In a crane's grab, the lower part of an upright tube is the oil tank. This part is the seat inside the tube that the tank's removable lid is screwed down on.

- The tube's bore is 743 mm, rolled and therefore not quite round.
- The lid is 730 mm across, with twelve 13.5 mm holes on a radius of 343 mm, the first at 15°. A flat gasket lies under it.
- Pump and filter hang from the lid into the oil, and reach out to a radius of 310 mm. They must pass when the lid is lifted.
- The lid with its gear weighs about 320 kg, and the grab is dropped on refuse many times an hour.
- Oil must not leak past the screws.
- 12 grabs a year, one in each.

The part is a flat ring, plasma-cut from 32 mm S355 plate and welded into the tube. The outside is 742.7 mm, a close fit in the nominal bore; its rim is dressed to suit the tube as rolled.

The bore is 640 mm. That passes the filter with 10 mm to spare and leaves a land of 51 mm, with the screws near the middle of the gasket's width.

Thickness comes from the threads. They are M12, 19 mm deep and blind, so no screw hole opens into the oil. With the core hole beneath, 24 mm are used. The drill's point, which isn't drawn, takes 3 mm more, and over 4 mm of solid plate remain. Such a thick ring also stays flat enough under twelve screws for a soft gasket. The holes are drilled and tapped after the ring is welded in, so that the heat can't move them.

The part in CadQuery (millimetres):

```python
"""Tank ring. Its rim is dressed to fit the rolled tube."""

import cadquery as cq

T10 = 9.53
T32 = 31.75
PITCH = {3: 0.5, 6: 1, 8: 1.25, 10: 1.5, 12: 1.75, 16: 2, 20: 2.5, 22: 1.5, 24: 3, 45: 4.5}
WELD_GAP = 0.2
BODY_D = 762
BODY_BORE = BODY_D - 2 * T10
TANK_BORE = 640


def drill(body, d, depth):
    """Threads stand at their major diameter; a blind one has three pitches of core hole under it."""
    for diameter, deep in ((d, depth), (d - PITCH[d], depth + 3 * PITCH[d])):
        body = (
            body.faces(">Z")
            .workplane(origin=(0, 0, 0))
            .polarArray(343, 15, 360, 12)
            .hole(diameter, deep)
        )
    return body


d = BODY_BORE - WELD_GAP
bore = TANK_BORE
thick = T32

part = cq.Workplane("XY").circle(d / 2).circle(bore / 2).extrude(thick)

result = drill(part, 12, 19)
```
